- Purpose: add mass inside the hollow cast counterweight of a robot arm. At least 75 kg is wanted from this piece.
- It enters through an opening whose corners, as (x, z) in mm from the crank's axis, are (−662, −194), (−662, 354), (−789, 354), (−836, 221), (−860, 60) and (−855, −125), rounded by 14 mm.
- Behind the opening the cavity narrows. A body that keeps 4 mm off the opening's edge has about 130 mm of depth.
- A steel lid 15 mm thick closes the opening and carries this piece. A second, smaller weight hangs on its inner face. The lid rests on bosses round its screws, and stands 4 mm off the casting between them.
- It swings with the crank at up to 85°/s and must never work loose or rattle.
- Cavity walls are as cast. Damp hall.
- 300 a year.

Mass in a tight cavity calls for a dense, cheap solid, so this is one thick plate of S235, flame cut. Its cut edges need no machining, because nothing locates on them.

The outline follows the opening 4 mm inside it all round. That gap takes up the roughness of casting and cut, and lets the plate go in on its lid without catching. The corners are rounded by 15 mm to suit the opening's.

Thickness is 120 mm, which leaves about 10 mm before the narrowing walls. The outline has 87,300 mm², so the plate weighs 87,300 × 120 × 7.85 × 10⁻⁶ = 82 kg.

It has no holes. Mild steel welds readily, so fillet welds join it to the lid and to the smaller weight, and no screw can come loose inside the closed cavity. It is painted together with the lid.

The weld to the lid lies in the gap beside the opening, so its leg is 5 mm, and it is laid only between the lid's screws. There the lid stands 4 mm off the casting, and the weld clears the opening's edge by (4 + 4 − 5) / √2 = 2 mm. So thick a plate chills a small weld and can crack it, so the steel is warmed to about 100 °C before welding.

CAD program (build123d, mm):

```python
"""Large weight plate, drawn flat: x and y here are x and z from the crank's axis, and z runs from the lid's inner face into the cavity."""

import math
from build123d import *

def polar(radius, angle, about=(0, 0)):
    return about[0] + radius * math.cos(math.radians(angle)), about[1] + radius * math.sin(math.radians(angle))


def grown(corners, margin, radius=0):
    """An outline that runs anticlockwise, with its sides moved outward and its corners rounded."""
    ways = [math.atan2(b[1] - a[1], b[0] - a[0]) for a, b in zip(corners, corners[1:] + corners[:1])]
    halves = [(ahead - ways[k - 1]) % math.tau / 2 for k, ahead in enumerate(ways)]
    return [(*polar(margin / math.cos(half), math.degrees(ahead - half) - 90, corner), radius) for corner, ahead, half in zip(corners, ways, halves)]


WEIGHT_PLATE = 120
LARGE_PLATE = [(-666, -188), (-666, 350), (-786, 350), (-832, 220), (-856, 60), (-851, -122)]
AXES = {"X": ((0, 1, 0), (0, 0, 1), (1, 0, 0)), "Y": ((1, 0, 0), (0, 0, 1), (0, 1, 0)), "Z": ((1, 0, 0), (0, 1, 0), (0, 0, 1))}


def point(axis, at, level):
    u, v, w = map(Vector, AXES[axis[-1]])
    return u * at[0] + v * at[1] + w * level


def outline(axis, corners, level=0):
    """A closed outline through corners (u, v) or (u, v, radius)."""
    points, turns, edges = [point(axis, corner, level) for corner in corners], [], []
    for k, corner in enumerate(corners):
        here, radius = points[k], corner[2] if len(corner) > 2 else 0
        back, ahead = (points[k - 1] - here).normalized(), (points[(k + 1) % len(points)] - here).normalized()
        half = math.radians(back.get_angle(ahead)) / 2
        leg = radius / math.tan(half)
        turns.append((here + back * leg, here + (back + ahead).normalized() * (radius / math.sin(half) - radius), here + ahead * leg) if radius else (here,))
    for turn, following in zip(turns, turns[1:] + turns[:1]):
        if len(turn) == 3:
            edges.append(Edge.make_three_point_arc(*turn))
        if (turn[-1] - following[0]).length > 1e-6:
            edges.append(Edge.make_line(turn[-1], following[0]))
    return Wire(edges)


FEATURES = []


def feature(kind, **sizes):
    FEATURES.append({"kind": kind, **sizes})


def blank(flat, thick):
    """Sheet or plate, cut to a sketch."""
    extrude(flat.sketch, thick, dir=(0, 0, 1))
    feature("sheet", face=flat.sketch.face(), thick=thick)


corners = LARGE_PLATE

with BuildPart() as plate:
    with BuildSketch() as flat:
        add(Face(outline("Z", grown(corners, 0, 15))))
    blank(flat, WEIGHT_PLATE)

result = plate.part
```
